Titrant hoses are joined to a valve and a bottle insert by screwed fittings that laboratory staff tighten with their fingers.

- Port: M6, mouth 6.5 mm above a flat floor. The thread stops 1.5 mm above the floor; below that the hole is plain, 5 mm across.
- Hose: FEP, 3 mm outside, led through the fitting. Its end is flared to 4.8 mm across and 0.5 mm thick, and this flare must seal on the floor.
- Pressure: 2 bar in use, up to 12 bar if the tip is blocked.
- Acids, alkalis and alcohols run over it.
- Four to an instrument, 6,000 a year.

The flare seals only if the nose reaches it before anything else touches. The nose is 4.6 mm across, free in the 5 mm hole, and the thread begins 2 mm behind its end. The port's plain part reaches only 1 mm above the flare, so the thread never runs into the untapped end. About 4 mm of thread engage. At 12 bar the liquid lifts with 1.2 × 19.6 = 24 N, little for an M6.

PPSU resists the reagents. At 6,000 a year the body is moulded. Nose and thread are then turned, so the mould opens along the axis without slides or unscrewing.

The grip is 11 mm across and 16.5 mm long, with ten flutes for wet fingers, and a cone joins it to the thread. The hose passes a 3.2 mm bore. Inside the grip the bore opens to about 5 mm, which keeps the wall thinner for moulding.

The part in build123d (millimetres):

```python
"""Hose screw. Tightened by its grip, its nose presses the hose's flare on the floor of the port: the joint's only seal."""

from math import cos, radians, sin, tan
from build123d import *

DRAFT = 0.6
FITTING_D = 6
FITTING_NOSE = (4.6, 3)
HOSE_D = 3
HOSE_SCREW_L, HOSE_SCREW_CONE = 27, (8, 10.5)
HOSE_SCREW_THREAD, HOSE_SCREW_CORE_D = (2, 7), 5  # a plain nose reaches through the untapped end of the port
HOSE_NUT_D = 11
HOSE_NUT_RIBS = 10
ADD = Mode.ADD
CUT = Mode.SUBTRACT
ORIGIN = [(0, 0)]


def lean(height, angle=DRAFT):
    return abs(height) * tan(radians(angle))


def rounds(places, d, zs, draft=0, mode=ADD, on=Plane.XY):
    """Pins, bosses or holes of diameter d at zs[0], carried to zs[1]; draft narrows them on the way."""
    height = abs(zs[1] - zs[0])
    radii = (d / 2, d / 2 - lean(height, draft))[::1 if zs[1] > zs[0] else -1]
    planes = [Plane(on.from_local_coords((x, y, min(zs))), on.x_dir, on.z_dir) for x, y in places]
    add([Solid.make_cone(*radii, height, p) if draft else Solid.make_cylinder(d / 2, height, p) for p in planes], mode=mode)


def holes(places, d, zs, draft=0, on=Plane.XY):
    rounds(places, d, zs, draft, CUT, on)


def turned(points, mode=ADD):
    """A profile of (diameter, z) revolved about Z."""
    with BuildSketch(Plane.XZ) as profile:
        with BuildLine():
            Polyline(*[(d / 2, z) for d, z in points], close=True)
        make_face()
    return revolve(profile.sketch, Axis.Z, mode=mode)


def flutes(count, radius, d, zs, draft=DRAFT):
    """Grip grooves round a drafted rim; they widen toward zs[1]."""
    holes([(radius * cos(radians(360 * k / count)), radius * sin(radians(360 * k / count))) for k in range(count)], d, zs, -draft)


def finger_grip(zs):
    """The fluted head of a hose fitting."""
    with BuildPart() as grip:
        rounds(ORIGIN, HOSE_NUT_D, zs, 0.8)
        chamfer(grip.edges().sort_by(Axis.Z)[-1], 1)
        flutes(HOSE_NUT_RIBS, HOSE_NUT_D / 2 + 0.3, 1.8, (zs[0] + 2, zs[1]))
    return grip.part


HOSE_SCREW_END = [(FITTING_NOSE[0], 0), (FITTING_NOSE[0], HOSE_SCREW_THREAD[0] - 0.7), (FITTING_D, HOSE_SCREW_THREAD[0]), (FITTING_D, HOSE_SCREW_CONE[0]), (FITTING_D + 1, HOSE_SCREW_CONE[0] + 0.5)]


def hose_screw_blank():
    """The screw as moulded, before its thread is cut."""
    neck, head = HOSE_SCREW_CONE
    with BuildPart() as screw:
        add(finger_grip((head, HOSE_SCREW_L)))
        solid_of([(FITTING_D + 0.4, 0), (FITTING_D + 0.6, neck + 0.3), (HOSE_NUT_D, head)])
        holes(ORIGIN, HOSE_D + 0.2, (head + 2, 0), -DRAFT)
        holes(ORIGIN, HOSE_SCREW_CORE_D, (HOSE_SCREW_L, head + 2), DRAFT)
    return screw.part


def solid_of(profile, mode=ADD):
    return turned([(0, profile[0][1]), *profile, (0, profile[-1][1])], mode)


with BuildPart() as screw:
    add(hose_screw_blank())
    turned([*HOSE_SCREW_END, (HOSE_NUT_D, HOSE_SCREW_END[-1][1]), (HOSE_NUT_D, 0)], CUT)

result = screw.part
```
